- A cylinder's ball nut homes at low speed against this piece, which softens the stop.
- Datum z = 0: the floor of a round recess in the end plate, from 66 to 91 diameter and 2 deep. The plate's face outside the recess's rim is also at z = 0.
- A 63 mm ball screw turns through the middle.
- The nut's flat face stands at z = 15 at the end of the working stroke. It needs 5 mm of free travel before contact.
- Eight screw heads, 7 high and 18 wide on a 115 circle, stand out of the nut's face. They meet the plate as the final stop.
- Grease is present.
- Yearly need: 200.

The nut's face at z = 15 less 5 mm of free travel puts the contact at z = 10, so the ring is 10 mm thick. The screw heads reach the plate when the nut's face is at z = 7. The rubber therefore gives 3 mm before steel meets steel.

NBR stands the grease. The ring is a plain flat shape cut from 10 mm sheet, which needs no mould. It is glued into the recess.

It measures 72 x 90, which fits the recess and leaves 4.5 mm to the turning screw. Squeezed by 3 mm, its 9 mm width grows to about 9 x 10/7 = 12.9 mm on average, or 1.9 mm a side. The glue holds the floor face still, so the rubber bulges further higher up: about half as much again, or 2.9 mm. That leaves 1.6 mm to the screw. A 68 mm bore would fit the recess too, but its 11 mm width bulges by about 1.5 x 11 x 3/7 / 2 = 3.5 mm. That is 1 mm more than its gap of 2.5 mm, so the ring would rub on the turning screw before the heads touch. Homing still has to be gentle and should stop before the heads touch.

The model, in OpenSCAD:

```openscad
// Rear buffer.

$fn = 96;

eps = 0.01;

BUFFER_L = 10;
REAR_BUFFER = [72, 90];  // bore, outside; the bore leaves the squeezed rubber room to bulge clear of the screw

module ring(bore, outside, width) {
    difference() {
        cylinder(d = outside, h = width);
        translate([0, 0, -eps])
            cylinder(d = bore, h = width + 2 * eps);
    }
}

ring(REAR_BUFFER[0], REAR_BUFFER[1], BUFFER_L);
```
